- One of two parallel bars under a drone, from which a tray with battery and load hangs.
- Datum: middle of the bar, y along it.
- Four rubber grommets hold it, each 6 mm long, with a 9.5 mm bore made to stretch onto a 10 mm bar. Those at y = ±32 belong to the aircraft, those at y = ±38 to the tray.
- The bar must not work its way out of the grommets in either direction.
- The tray pulls down with 11 N at each of its grommets under full throttle.
- Dry outdoor air, steady vibration, radio aerials nearby.
- Yearly need: 4,000.

Each tray grommet sits only 6 mm from one fixed to the aircraft, so the bar barely bends: 11 x 6 = 66 N mm. In a 10 x 8 mm tube that is 66 / 58 = 1.1 MPa. Strength doesn't choose the material; price, weight and the aerials do. Phenolic laminate tube is cheap, light and doesn't conduct. It is bought as stock and sawn to length, with no tooling.

Rubber grip alone could creep under vibration. A cross screw outside each outer grommet stops that. The 2.3 mm holes for these M2 screws lie at y = ±43.4, which is 2.4 mm beyond the grommet's face, so the screw's head just clears the rubber.

The tube is 98 mm long. That leaves 5.6 mm from each hole's centre to the end, enough for the hole not to break out. Both holes are drilled in the same direction, so one fixture serves.

The part in CadQuery (millimetres):

```python
"""Rail. z runs along it from one end, so y = 0 of the brief lies at z = 49."""

import cadquery as cq

SIDES = (1, -1)
CLEAR_M2 = 2.3
RAIL_D = 10
RAIL_BORE = 8
RAIL_L = 98
HANGER_T = 3
GROMMET_LIP = 1.5
TRAY_CLIP_Y = 38
GROMMET_L = HANGER_T + 2 * GROMMET_LIP
RAIL_KEEPER_Y = TRAY_CLIP_Y + GROMMET_L / 2 + 2.4  # a cross screw outside each tray grommet keeps the rail in


def tube(outside, bore, length):
    return cq.Workplane("XY").circle(outside / 2).circle(bore / 2).extrude(length)


RAIL_HOLES = [RAIL_L / 2 + s * RAIL_KEEPER_Y for s in SIDES]

screw_holes = (
    cq.Workplane("YZ")
    .pushPoints([(0, z) for z in RAIL_HOLES])
    .circle(CLEAR_M2 / 2)
    .extrude(RAIL_D, both=True)
)
rail = tube(RAIL_D, RAIL_BORE, RAIL_L).cut(screw_holes)

result = rail
```
